Headlamps in the upright front panel of a tracked robot need a shade that keeps rain and knocks off the lens and stray light out of the driver's camera. The lens is 63 mm across and stands 9 mm out of the panel; four M4 screws in a 68 mm square about its axis come from the front, through this part and the panel, into the lamp. Light from the lens's centre must leave freely to at least 45 degrees downward, the shade will brush against walls and branches, and the maker needs 300 a year.

What the lamp needs is a tube that is long above and short below. Here it reaches about 51 mm out from the panel above the lens and only 25 mm below it, with a curved edge between. Seen from the lens's centre, the lower rim lies 65 degrees down, so the ground ahead stays lit.

The slanting edge and the square flange would take two pieces and a weld in sheet metal, and a mould isn't worth its price for 300 a year. Laser-sintered PA12 makes it in one piece, and it gives when it brushes against something.

The bore is 70 mm, which clears the lens by 3.5 mm all round. Walls and flange are 3 mm thick. The flange is 80 mm square, so its corners carry the screws outside the 76 mm tube, with room for their heads.

CAD program (build123d, mm):

```python
"""Lamp hood. Its flange lies on the panel at z = 0; z points out of the panel, and y is up."""

from build123d import *

CLEAR = {3: 3.4, 4: 4.5, 5: 5.5, 6: 6.6, 8: 9, 10: 11, 12: 13.5}  # ISO 273 medium
LAMP_SCREWS = 68
LAMP_FLANGE = (80, 3)
HOOD_D, HOOD_BORE, HOOD_SHORT, HOOD_LONG = 76, 70, 25, 52
ON_FLOOR = (Align.CENTER, Align.CENTER, Align.MIN)


def grid(width, height, x=0, y=0):
    """The four corners of a rectangle about (x, y)."""
    return [(x + a * width / 2, y + b * height / 2) for a in (-1, 1) for b in (-1, 1)]


def pierce(plane, thickness, diameter, places):
    """Round holes through a sheet whose outer face is the plane."""
    with BuildSketch(plane) as holes:
        with Locations(*places):
            Circle(diameter / 2)
    extrude(holes.sketch, amount=thickness + 0.5, both=True, mode=Mode.SUBTRACT)


radius = HOOD_D / 2
with BuildPart() as part:
    with BuildSketch():
        RectangleRounded(LAMP_FLANGE[0], LAMP_FLANGE[0], 5)
    extrude(amount=LAMP_FLANGE[1])
    Cylinder(radius, HOOD_LONG, align=ON_FLOOR)
    Cylinder(HOOD_BORE / 2, HOOD_LONG, align=ON_FLOOR, mode=Mode.SUBTRACT)
    with BuildSketch(Plane.YZ):  # the visor sweeps out from the short lower half
        with BuildLine():
            Polyline((radius + 1, HOOD_LONG - 1), (radius + 1, HOOD_LONG + 1), (-radius - 1, HOOD_LONG + 1), (-radius - 1, HOOD_SHORT), (0, HOOD_SHORT))
            Spline((0, HOOD_SHORT), (radius + 1, HOOD_LONG - 1), tangents=((1, 0.3), (1, 0.15)))
        make_face()
    extrude(amount=HOOD_D, both=True, mode=Mode.SUBTRACT)
    pierce(Plane.XY, LAMP_FLANGE[1], CLEAR[4], grid(LAMP_SCREWS, LAMP_SCREWS))

result = part.part
```
